A small sensor board is held to a powder-coated steel bracket by a single M2 screw. We need something between them that stops the board turning about the screw and insulates its copper if the paint is scratched.

The board is 8 mm wide and 12.7 mm high, with its screw on the middle line, 2.6 mm below the top edge. The bracket has a window for the board's wire joints; the window's top edge is 4.5 mm below the screw. Keep the window clear.

The sensor's distance to its target matters, so the board may stand off by 0.3 mm at most. The torque is only what the driver gives while tightening and the tug of three thin wires. Indoor use, 1,000 pieces a year.

Double-sided polyester tape does both jobs: the film insulates and the adhesive holds the board's angle. A moulded or printed insulator with locating edges would be thicker and need features to locate on.

The piece is 8 mm wide, like the board, and 7 mm high. From the board's top edge it reaches 4.4 mm below the screw and stops just short of the window. That glues the board's whole width above the window. Beside and below the window there is no film behind the board: only the tape's thickness, 0.2 mm of air, parts it from the bracket. That is enough at the sensor's 5 V, but solder and wire ends must stay within the window.

At 0.2 mm it stays within the permitted stand-off. A 2.4 mm hole clears the M2 screw, and 0.5 mm corner radii make the piece less likely to lift at its corners.

It is laser-cut with its liners on, so a change of board needs no new cutting die.

CAD program (build123d, mm):

```python
"""Encoder tape."""

from build123d import *

CUT_CLEAR = {2: 2.4, 2.5: 2.9, 3: 3.4}  # ISO 273 medium, for hole patterns that the laser cuts
ENCODER, ENCODER_HOLE_DOWN = (8, 12.7), 2.6
ENCODER_TAPE_L, ENCODER_TAPE_T = 7, 0.2  # insulates the board, and keeps it from turning about its screw
size = (ENCODER[0], ENCODER_TAPE_L)
thickness = ENCODER_TAPE_T
corner = 0.5
holes = [(CUT_CLEAR[2], [(0, 0)])]
middle = (0, ENCODER_HOLE_DOWN - ENCODER_TAPE_L / 2)

with BuildPart() as board:
    with BuildSketch():
        with Locations(middle):
            RectangleRounded(*size, corner)
        for d, places in holes:
            with Locations(*places):
                Circle(d / 2, mode=Mode.SUBTRACT)
    extrude(amount=thickness)

result = board.part
```
